First section of a cord-driven prosthetic finger. Datum is the knuckle axis; x to the tip, y to the thumb, z to the back.

It turns 90° on a 3.9 mm axle in a bay 15.6 mm wide, whose stop face stands over the axis from z 5.9 up. The next section hinges at x 35 on a 2.9 mm barrel, also through 90°. Its tongue, 8.5 mm wide at first, is cut away beside the coupling bar: at the joint y -2 to 4.25 is left, 6.25 mm, with a 5 mm radius heel. Barrel and screw heads are up to 4.2 mm across, seated at y -6.5 and 5.9. A 2 mm pin for a coupling bar is pressed in at x 39.1, z 2.5, on the side away from the thumb.

A 1 mm cord at y 2.5 comes down from a mouth behind and above the axis, at x -13.7, z 8.2, passes under the axis and goes on to the next section. It must turn the knuckle with 350 N mm for 50 N or less, against a 1.2 mm return elastic along the back (3 N at 6.2 mm). A fingertip 75 mm out takes 30 N backward or sideways. Skin-side sweat, 150 a year.

The cord's arm decides the belly. 350 + 3 x 6.2 = 369 N mm, so 50 N needs at least 7.4 mm. I give it a grooved quadrant of 8 mm under the knuckle, which takes 46 N. From there the cord lies in a 2.2 mm groove and slides over a rounded saddle 12 mm behind the next joint. As that joint closes the cord bends there, and a 5 mm radius spares it an edge.

The body is 15 mm wide. Its rear end is a round heel of 5.6 mm for the elastic, with a flat shoulder above that meets the block's stop face at straight. The front is a 9 mm fork with 3 mm cheeks, recessed for barrel and screw heads. The fork's upper wall stops the next section at straight, its lower wall when closed. The elastic runs in a 1.8 mm bore.

With this many curved channels, and few pieces, powder printing in PA12 suits; the pivots are reamed.

The part in build123d (millimetres):

```python
"""Ring proximal phalanx."""

import math
from bisect import bisect
from itertools import accumulate
from build123d import *

LEAD_IN, GAP = 0.3, 0.3  # chamfer at bores; room between printed faces that move
REAM_STOCK = 0.01  # printed holes come out 0.1 to 0.2 small and are reamed; they are drawn a shade under the reamer
FINGER_PITCH = 19
RING_Y = 10.6
KNUCKLE_BORE = 4
FINGERS = {"Ring": (RING_Y, 35, 27), "Little": (RING_Y + FINGER_PITCH, 27, 23.5)}  # y, proximal and middle length
PROXIMAL_W = 15
END_RISE = 4.5
NECK_TO, BELLY_BACK = {"Ring": 12, "Little": 8}, 14  # a proximal phalanx's neck ends there, and its belly is full that far behind the middle joint
FORK_W, TONGUE_W = 9, 8.5
KNUCKLE_R, MIDDLE_R, END_R = 5.6, 5, 3.4  # the round heels that the elastic runs on
SHEAVE_R = 8  # the cord's arm at the knuckle
SHEAVE_W, SHEAVE_RIM, SHEAVE_GROOVE, SHEAVE_FROM, SHEAVE_TO = 4, 0.8, 1.4, 205, 345
PROXIMAL_NECK = 5.4
MIDDLE_NECK = 4.5
MIDDLE_CHEEK_R = 7.2
MIDDLE_SEAM = 3
FINGER_BARREL_D = 2.9
FINGER_RECESS_D = 4.6
BARREL_SEAT_Y, SCREW_SEAT_Y = -6.5, 5.9  # takes an ISO 7045 M2 head
BAR_EYE_R = 2.1
HUB_R = 2.35
PIN_D = 2
JOURNAL_L = 1.4
PIN_HEAD_T = 0.5
SHOULDER_A_Y = GAP - FORK_W / 2  # the one pin's shoulder bears on the proximal phalanx's cheek, the other's on the distal phalanx's lobe
SHOULDER_B_Y = SHOULDER_A_Y + JOURNAL_L
FLANK_Y = SHOULDER_B_Y + PIN_HEAD_T + GAP  # the middle phalanx's tongue shuts the first pin in
CRANK_A = (4.8, 32)
CORD_D, CORD_Y, ELASTIC_D, ELASTIC_BORE, ELASTIC_Y, ELASTIC_KNUCKLE_Y = 1, 2.5, 1.2, 1.8, 0.5, -1.8
PROXIMAL_CORD_Z = -7.3
CORD_GROOVE_W = 2.2
SADDLE_R, SADDLE_BACK, SADDLE_HOLLOW_R = 5, 12, 1.3  # the cord slides over a round saddle that bridges its groove, behind the middle joint
KNOT_X = 9.5


def proximal_rows(finger):
    length = FINGERS[finger][1]
    return [(-6, PROXIMAL_W, -PROXIMAL_NECK, 8.5, 3), (1, PROXIMAL_W, -PROXIMAL_NECK, 8.5, 3), (NECK_TO[finger], PROXIMAL_W, -PROXIMAL_NECK, 7.6, 4.2),
            (length - BELLY_BACK, PROXIMAL_W, -9.4, 7.6, 4.6), (length - 5, PROXIMAL_W, -10.2, 7.8, 4.6), (length + 7, PROXIMAL_W, -10.2, 8, 4.6)]


def turned(point, angle):
    c, s = math.cos(math.radians(angle)), math.sin(math.radians(angle))
    return point[0] * c - point[1] * s, point[0] * s + point[1] * c


PIN_A = turned((CRANK_A[0], 0), CRANK_A[1])


def eased(rows, count, sizes):
    """Rows at even steps, on curves through the given ones that never overshoot. sizes: the columns that are lengths."""
    steps = [math.hypot(b[0] - a[0], max(abs(b[i] - a[i]) for i in sizes)) for a, b in zip(rows, rows[1:])]
    rates = [[(v - u) / h for u, v in zip(a, b)] for a, b, h in zip(rows, rows[1:], steps)]
    slopes = [rates[0], *([2 * p * q / (p + q) if p * q > 0 else 0 for p, q in zip(a, b)] for a, b in zip(rates, rates[1:])), rates[-1]]
    run, out = [0, *accumulate(steps)], []
    for i in range(count):
        k = min(bisect(run, s := run[-1] * i / (count - 1)), len(steps)) - 1
        t, h = (s - run[k]) / steps[k], steps[k]
        out.append([(1 + 2 * t) * (1 - t) ** 2 * a + t * (1 - t) ** 2 * h * p + t * t * (3 - 2 * t) * b + t * t * (t - 1) * h * q
                    for a, b, p, q in zip(rows[k], rows[k + 1], slopes[k], slopes[k + 1])])
    return out


def finger_body(rows):
    """A phalanx before its joints are cut: rounded sections lofted along X."""
    with BuildPart() as body:
        for x, width, belly, back, corner in eased(rows, 20, (1, 2, 3)):
            with BuildSketch(Plane.YZ.offset(x)):
                with Locations((0, (belly + back) / 2)):
                    RectangleRounded(width, back - belly, min(corner, 0.48 * (back - belly)))
        loft()
    return body.part


def route(points):
    """Straights through the points, joined by arcs as wide as there is room for."""
    p, edges = [Vector(q) for q in points], []
    start = p[0]
    for k in range(1, len(p) - 1):
        back, on = p[k - 1] - p[k], p[k + 1] - p[k]
        reach = min(back.length * (0.9 if k == 1 else 0.47), on.length * (0.9 if k == len(p) - 2 else 0.47))
        a, b = p[k] + back.normalized() * reach, p[k] + on.normalized() * reach
        edges += [Edge.make_line(start, a), Edge.make_tangent_arc(a, -back, b)]
        start = b
    return [*edges, Edge.make_line(start, p[-1])]


def pipe(points, d, over=0):
    """A round rod along that route, run on straight by over at both ends."""
    edges = route(points)
    if over:
        first, *between, last = edges
        edges = [Edge.make_line(first @ 0 - (first % 0) * over, first @ 1), *between, Edge.make_line(last @ 0, last @ 1 + (last % 1) * over)]
    return Solid.sweep(Face(Wire.make_circle(d / 2, Plane(edges[0] @ 0, z_dir=edges[0] % 0))), Wire(edges))


def rod(a, b, d):
    a, b = Vector(a), Vector(b)
    return Solid.make_cylinder(d / 2, (b - a).length, Plane(a, z_dir=b - a))


def bore(d, y0, y1, x=0, z=0):
    """A pivot hole along Y with a lead-in at both mouths."""
    r, lead = (d - REAM_STOCK) / 2, LEAD_IN
    with BuildPart() as hole:
        with BuildSketch(Plane.XY.offset(z)):
            with Locations((x, 0)):
                Polygon((0, y0), (r + lead, y0), (r, y0 + lead), (r, y1 - lead), (r + lead, y1), (0, y1), align=None)
        revolve(axis=Axis((x, 0, z), (0, 1, 0)))
    return hole.part


def fork_pivot(x, z):
    """The barrel's seats through both cheeks, with recesses for the two heads."""
    return [bore(FINGER_BARREL_D, BARREL_SEAT_Y, SCREW_SEAT_Y + LEAD_IN, x, z),
            *(rod((x, y, z), (x, math.copysign(PROXIMAL_W, y), z), FINGER_RECESS_D) for y in (BARREL_SEAT_Y, SCREW_SEAT_Y))]


def heel_cut(radius):
    """All that lies behind the pivot but a round heel; the shoulder left above it is the stop at straight."""
    with BuildSketch() as cut:
        Rectangle(20, 30, align=(Align.MAX, Align.CENTER))
        Circle(radius, mode=Mode.SUBTRACT)
    return cut.sketch


def elastic_points(finger):
    """The return elastic's way through each phalanx: entry, a point between, and exit."""
    _, first, second = FINGERS[finger]
    knuckle_z, middle_z, end_z = (r + ELASTIC_D / 2 for r in (KNUCKLE_R, MIDDLE_R, END_R))
    return ([(0, ELASTIC_KNUCKLE_Y, knuckle_z), (first / 2, (ELASTIC_KNUCKLE_Y + ELASTIC_Y) / 2, middle_z - 0.4), (first, ELASTIC_Y, middle_z)],
            [(0, ELASTIC_Y, middle_z), (second - 5, ELASTIC_Y, END_RISE + end_z - 1), (second, ELASTIC_Y, END_RISE + end_z - 0.4)],
            [(0, ELASTIC_Y, end_z - 0.4), (5, ELASTIC_Y, end_z - 1.6), (KNOT_X, 0, 0)])


def channel(points, d, over=1.5):
    """A bore through the points that runs out past both ends."""
    p = [Vector(q) for q in points]
    return pipe([p[0] + (p[0] - p[1]).normalized() * over, *p[1:-1], p[-1] + (p[-1] - p[-2]).normalized() * over], d)


def saddle_crest(finger):
    """Where the cord passes over the saddle in the proximal phalanx."""
    return FINGERS[finger][1] - SADDLE_BACK, CORD_Y, PROXIMAL_CORD_Z


def cord_groove(finger):
    """Open along the belly of the proximal phalanx, but for the saddle, whose hollow face the cord slides on."""
    x, y, z = saddle_crest(finger)
    axis = Axis((x, y, z - CORD_D / 2 - SADDLE_R), (0, 1, 0))
    with BuildPart() as groove:
        with Locations((0, y, -PROXIMAL_NECK - 0.1)):
            Box(FINGERS[finger][1], CORD_GROOVE_W, 6, align=(Align.MIN, Align.CENTER, Align.MAX))
        with BuildSketch(Plane.XY.shift_origin((x, y, 0)).offset(axis.position.Z)):
            Rectangle(SADDLE_R + SADDLE_HOLLOW_R, 2 * CORD_GROOVE_W, align=(Align.MIN, Align.CENTER))
            with Locations((SADDLE_R + SADDLE_HOLLOW_R, 0)):
                Circle(SADDLE_HOLLOW_R, mode=Mode.SUBTRACT)
        revolve(axis=axis, mode=Mode.SUBTRACT)
    return groove.part


def sheave():
    """A grooved quadrant under the knuckle."""
    with BuildPart() as quadrant:
        with BuildSketch(Plane(Pos(0, CORD_Y, 0) * Rot(0, -SHEAVE_FROM, 0))):
            Rectangle(SHEAVE_R + SHEAVE_RIM, SHEAVE_W, align=(Align.MIN, Align.CENTER))
            with Locations((SHEAVE_R - CORD_D / 2 + SHEAVE_GROOVE, 0)):
                SlotOverall(2 * SHEAVE_GROOVE, SHEAVE_GROOVE, mode=Mode.SUBTRACT)
        revolve(axis=Axis((0, 0, 0), (0, -1, 0)), revolution_arc=SHEAVE_TO - SHEAVE_FROM)
    return quadrant.part


finger = "Ring"

length = FINGERS[finger][1]
pin_x = length + PIN_A[0]
with BuildPart() as part:
    add(finger_body(proximal_rows(finger)))
    with BuildSketch(Plane.XZ):  # knuckle heel, and the fork's round cheeks
        add(heel_cut(KNUCKLE_R))
        with BuildSketch(mode=Mode.PRIVATE) as nose:
            Polygon((MIDDLE_SEAM, 12), (MIDDLE_SEAM, 0), (-MIDDLE_NECK, 0), (-MIDDLE_NECK, -12), (12, -12), (12, 12), align=None)
            Circle(MIDDLE_CHEEK_R, mode=Mode.SUBTRACT)
        with Locations((length, 0)):
            add(nose.sketch)
    extrude(amount=PROXIMAL_W, both=True, mode=Mode.SUBTRACT)
    with BuildSketch(Plane.XZ):  # the fork: its upper wall stops the joint at straight, its lower wall when closed
        with Locations((length, 0)):
            Polygon((0, 12), (0, 0), (-MIDDLE_NECK, 0), (-MIDDLE_NECK, -12), (12, -12), (12, 12), align=None)
            Circle(MIDDLE_R + GAP)
    extrude(amount=FORK_W / 2, both=True, mode=Mode.SUBTRACT)
    add(rod((length, -FORK_W / 2, 0), (length, FLANK_Y - (FORK_W - TONGUE_W) / 2, 0), 2 * HUB_R))  # keeps the tongue central, beside the bar
    add(rod((pin_x, -FORK_W / 2, PIN_A[1]), (pin_x, SHOULDER_A_Y, PIN_A[1]), 2 * BAR_EYE_R))  # seat of the pin's shoulder
    add(cord_groove(finger), mode=Mode.SUBTRACT)
    add(sheave())
    add(channel(elastic_points(finger)[0], ELASTIC_BORE), mode=Mode.SUBTRACT)
    add([bore(KNUCKLE_BORE, -PROXIMAL_W / 2, PROXIMAL_W / 2), *fork_pivot(length, 0)], mode=Mode.SUBTRACT)
    add(rod((pin_x, -PROXIMAL_W, PIN_A[1]), (pin_x, 0, PIN_A[1]), PIN_D - REAM_STOCK), mode=Mode.SUBTRACT)

result = part.part
```
